We need the side member of a 6 t workshop press, two per press, 6,000 a year. It ties the top beam to the work bed and carries 29.4 kN of pull. It must not yield at 150% of that.

Heights are from the floor, distances outwards from the member's inner face.
- Three cross members, each 60 mm deep, end against the inner face: the top beam from 870 to 930, a guide beam from 481 to 541 and a spreader from 2 to 35.
- The bed hangs on a 15 mm pin that runs front to back, 16.5 out, at a height of 40, 130, 220 or 310. The user pushes it in by hand.
- The bed's two halves pass in front and behind, with 62 mm between them.
- A foot stands against the outer side, 33 out. Two M10 bolts, 28 apart and 20 up, enter a 5 mm plate with nuts 8 mm high behind it.

The workshop is damp.

The member must offer a flat face inwards, room for nuts outwards and two walls for the pin. A channel that opens outwards does all three; in a closed tube the nuts would be out of reach.

It is S355, 60 × 33 × 4.5, sawn to 930 mm and powder coated after welding. The 60 mm depth matches the cross members and leaves 1 mm to the bed on each side.

The pin holes are 16 mm, so a 15 mm pin slides in by hand. They are drilled through both flanges in one jig, which keeps each pair in line.

The weakest section is beside a hole. There 29.4 kN on 382 mm² gives 77 MPa. The pin pulls 8.6 mm outside that section's centroid, and the bending adds 147 MPa at the flange edges. The total of 224 MPa becomes 335 at 150%, just under the yield of 355.

The model, in CadQuery:

```python
"""Upright."""

import cadquery as cq

HEIGHT, WIDTH, DEPTH = 930, 400, 60
FLANGE = 33
WALL = 4.5
SPAN = WIDTH - 2 * FLANGE
PIN_X = (SPAN + FLANGE) / 2
PIN_HOLE, PIN_PITCH, PIN_ROWS = 16, 90, 4
PIN_LEVELS = [40 + row * PIN_PITCH for row in range(PIN_ROWS)]


def channel(web, flange, wall, height):
    inside = (
        cq.Workplane("XY", origin=(0, wall, 0))
        .box(web - 2 * wall, flange, height, centered=(True, False, False))
    )
    return (
        cq.Workplane("XY")
        .box(web, flange, height, centered=(True, False, False))
        .cut(inside)
    )


pin_holes = (
    cq.Workplane("YZ")
    .pushPoints([(PIN_X - SPAN / 2, z) for z in PIN_LEVELS])
    .circle(PIN_HOLE / 2)
    .extrude(DEPTH, both=True)
)

upright = channel(DEPTH, FLANGE, WALL, HEIGHT).cut(pin_holes)

result = upright
```
